- Purpose: one of a pair of rods that curl a robotic fingertip as its knuckle bends.
- Datum: knuckle axis, with y to the palm and z along the straight finger; the middle joint is at z 31.
- The rod joins two pins, at (y, z) = (-3.31, 4.39) and (4.24, 33.65). Each pin has a Ø2.02 end to hold the rod and a shoulder beside it.
- It must pass round a hub of 2.3 mm radius at the knuckle and one of 2.6 mm radius at the middle joint, both in its own plane, while the finger bends by 90°.
- Space across the finger: 1.1 mm for each rod.
- Pull: up to 370 N in each rod.
- Dry, wiped clean, seen from outside at the knuckle.
- Four per hand, 1,200 a year.

A straight bar between the pins would run into the middle joint's hub, so the rod bows round it; a second hollow gives it room beside the knuckle's. With 1.1 mm across, it is a flat piece 1.0 mm thick.

Bowing costs strength. At the knee by the middle joint the section is 3.2 mm wide and its centre lies 1.35 mm off the line of pull. There 370 N give 115 MPa of tension and 370 × 1.35 / 1.73 = 290 MPa of bending, about 400 MPa together. Soft stainless would yield, so I use 301 spring steel, which also needs no plating.

The outline is laser-cut from sheet, with no forming. The holes are reamed to Ø2.0 afterwards, because the pins are held by only 0.02 mm of interference and a laser-cut edge is too rough for that. The eyes are 4.2 mm across, which leaves 2.2 mm² beside the hole and 170 MPa.

CAD program (build123d, mm):

```python
"""Medium coupling rod, drawn flat: x and y here are the brief's y and z, and z runs across the finger."""

import math
from build123d import *

PROXIMAL = {"Long": 38, "Medium": 31, "Short": 26}
DOWEL = 2
ROD_T = 1
ANCHOR_R, ANCHOR_ANGLE = 5.5, 127  # the pin beside the knuckle, from the knuckle axis
LUG_R, LUG_ANGLE = 5, 32  # the pin in the fingertip, from the middle joint
EYE_R, ROD_W, ROD_KNEE, ROD_BOW = 2.1, 2.8, (4.6, -1), 0.75
EAR_R = 2.6
Z = Vector(0, 0, 1)
LOW = (Align.CENTER, Align.CENTER, Align.MIN)
CUT = Mode.SUBTRACT
FAR = 120


def polar(radius, angle):
    return radius * math.cos(math.radians(angle)), radius * math.sin(math.radians(angle))


ANCHOR = polar(ANCHOR_R, ANCHOR_ANGLE)
LUG = polar(LUG_R, LUG_ANGLE)


def lobed(plane, *circles):
    """The outline of a band laid anticlockwise round circles (u, v, radius); a negative radius is a hollow, 0 a corner."""
    lines = []
    for (u, v, r), (u2, v2, r2) in zip(circles, circles[1:] + circles[:1]):
        normal = math.degrees(math.atan2(v2 - v, u2 - u) - math.acos((r - r2) / math.hypot(u2 - u, v2 - v)))
        lines.append((Vector(u, v) + polar(r, normal), Vector(u2, v2) + polar(r2, normal)))
    with BuildSketch(plane) as sketch:
        with BuildLine():
            for (a, b), (c, _) in zip(lines, lines[1:] + lines[:1]):
                Line(a, b)
                if (c - b).length > 1e-6:
                    TangentArc(b, c, tangent=b - a)
        make_face()
    return sketch.sketch


def boss(at, way, d, length, mode=Mode.ADD):
    with Locations(Plane(at, z_dir=way)):
        Cylinder(d / 2, length, align=LOW, mode=mode)


def hole(at, way, d, depth=FAR):
    boss(at, way, d, depth, CUT)


size = "Medium"

length = PROXIMAL[size]
lug, knee = Vector(LUG[0], length + LUG[1]), Vector(ROD_KNEE[0], length + ROD_KNEE[1])
along = (knee - ANCHOR).normalized()
waist = along * 4.5 + ANCHOR + along.rotate(Axis.Z, -90) * (ROD_W / 2 + 4 - ROD_BOW)
with BuildPart() as rod:
    extrude(lobed(Plane.XY, (*ANCHOR, EYE_R), (waist.X, waist.Y, -4), (knee.X, knee.Y, ROD_W / 2 + 0.3), (lug.X, lug.Y, EYE_R), (0.25, length - 0.55, -EAR_R - 0.25)), ROD_T, Z)
    for at in (ANCHOR, lug):
        hole(at, Z, DOWEL)

result = rod.part
```
